Beside a crane's hoist rope hangs a switch that stops the hoist before the hook block reaches the boom's head, and this link carries it from the pin that also holds the rope's end. From the axis of that 16 mm pin, where 5.4 mm of length is free, the switch's foot, 3 mm thick with one 6.6 mm hole, is held 168 mm below; the link must swing freely, so that the switch stays plumb while the boom rises from level to 78°. Switch, chain and weight come to 1.3 kg, out in wind and rain; 150 a year.

With only 13 N to carry, the link is sized by its pin and its thread. I laser-cut it from 4.8 mm S355, tumble it and zinc-plate it. In the 5.4 mm of free pin it keeps 0.3 mm on each side, so it swings without jamming.

The eye is 16.3 mm, loose on the 16 mm pin. Around it the link is 31 mm wide, which leaves about 7 mm of steel beside the hole. From there it tapers to 22 mm at the lower end, 190 mm below the pin.

The switch is screwed straight into the link. An M6 thread in 4.8 mm of steel has nearly five turns, plenty for this weight, so no nut is needed behind. The lower end runs 22 mm past the screw and backs the switch's foot.

CAD program (FreeCAD, mm):

```python
"""Switch hanger."""

import FreeCAD as App
import Part
from FreeCAD import Vector

T5 = 4.76
LUG_PLAY = 0.3  # on a cut hole that carries a pin
SWITCH_SCREW = (0, -168)
DEAD_PIN_D = 16

AXIS = (0, 0)
corners = [(-16, 16, 14), (16, 16, 14), (11, -190, 5), (-11, -190, 5)]  # x, y, radius
thickness = T5
holes = [(DEAD_PIN_D + LUG_PLAY, AXIS), (6, SWITCH_SCREW)]

points = [Vector(x, y, 0) for x, y, radius in corners]
outline = Part.Face(Part.makePolygon(points + points[:1]))
piece = outline.extrude(Vector(0, 0, thickness))

for x, y, radius in corners:
    middle = Vector(x, y, thickness / 2)
    edges = [e for e in piece.Edges if e.CenterOfMass.distanceToPoint(middle) < 0.001]
    piece = piece.makeFillet(radius, edges)

for diameter, (x, y) in holes:
    piece = piece.cut(Part.makeCylinder(diameter / 2, thickness + 2, Vector(x, y, -1)))

result = piece
Part.show(result)
```
